A service platform above a welding machine has a railing along its right half and most of its back. Two equal rails run one above the other on common posts, their middles 398 and 796 mm above the deck, which lies 2.86 m above the floor. Design the rail.

- Datum: middle of the platform's front edge, x to the right, y to the back. The deck ends at x = 1,680 and y = 1,100 mm.
- Posts are 32 mm round tube, notched to take a 32 mm rail. Their centres are at (1,006, 30), (1,632, 120), (1,632, 980), (1,470, 1,070), (210, 1,070) and (−1,050, 1,070).
- The ladder's near side is at x = −1,090; the rail must stop short of it.
- A 29 mm disc, 3 mm thick, is welded on to close each end of the rail.
- A fitter leans on it with 500 N anywhere.
- No sharp corners or open joints where hands slide. 80 a year.

Hands should slide along without meeting a joint, so I bend the whole rail from one tube. Developed, it is 4.33 m long, with two 90° bends in one plane.

The notched posts set the outside diameter at 32 mm. The longest span is 1,260 mm, and 500 N in its middle makes at most 158 N m. With a 4 mm wall the section modulus is 2,200 mm³, so the stress is about 72 MPa, well within S235.

The bend radius follows from the posts. The nearest ones stand 90 mm from a corner, and their edges reach to 74 mm. A 70 mm radius ends just before that, so every notch sits on straight tube.

The ends run slightly past the last posts, to x = 985 mm at the front and −1,075 mm at the back, which gives the welds a full seat.

Two rails are too low for a deck at this height. The upper rail's top is 812 mm above the deck, 288 mm short of the 1,100 mm that ISO 14122-3 asks for. No other shape of this rail cures that, so I ask the platform's designer for a third equal rail, 398 mm above the upper one, on six more posts at the same centres, notched at both ends. That brings the top to 1,210 mm, and the number to 120 rails a year. 500 N on the third rail can put 597 N m into the foot of one post. In the same 32 x 4 mm tube that is 271 MPa, so I ask for the lowest posts in S355, not S235. Until the third rail is on, the platform mustn't be used.

CAD program (build123d, mm):

```python
"""Right handrail.

x is as in the brief, but y starts 412 mm in front of the platform's front edge. The tube's axis lies on z = 0.
"""

from build123d import *

X = Vector(1, 0, 0)
Z = Vector(0, 0, 1)
COLUMN_TUBE = (300, 400, 12, 24)
DECK_DEPTH = 1100
DECK_PAD = (180, 980, 12)
DECK_FRONT = COLUMN_TUBE[1] + DECK_PAD[2]
DECK_BACK = DECK_FRONT + DECK_DEPTH
RAILING = (32, 4)
RAILING_BEND = 70
RAILING_X = 1632
RAILING_FRONT, RAILING_BACK = DECK_FRONT + 30, DECK_BACK - 30
RIGHT_RAIL = [(985, RAILING_FRONT), (RAILING_X, RAILING_FRONT), (RAILING_X, RAILING_BACK), (-1075, RAILING_BACK)]


def face_at(origin, up=Z, along=None):
    """A plane whose z points up and whose x points along; on an upright face its y points to the sky."""
    if along is None:
        along = X if abs(up.Z) > 0.999 else Z.cross(up)
    return Plane(origin, x_dir=along, z_dir=up)


size = RAILING
path = RIGHT_RAIL
radius = RAILING_BEND

with BuildPart() as part:
    with BuildLine() as line:
        FilletPolyline(*path, radius=radius)
    with BuildSketch(face_at(Vector(path[0]), X)):
        Circle(size[0] / 2)
        Circle(size[0] / 2 - size[1], mode=Mode.SUBTRACT)
    sweep(path=line.wire())

result = part.part
```
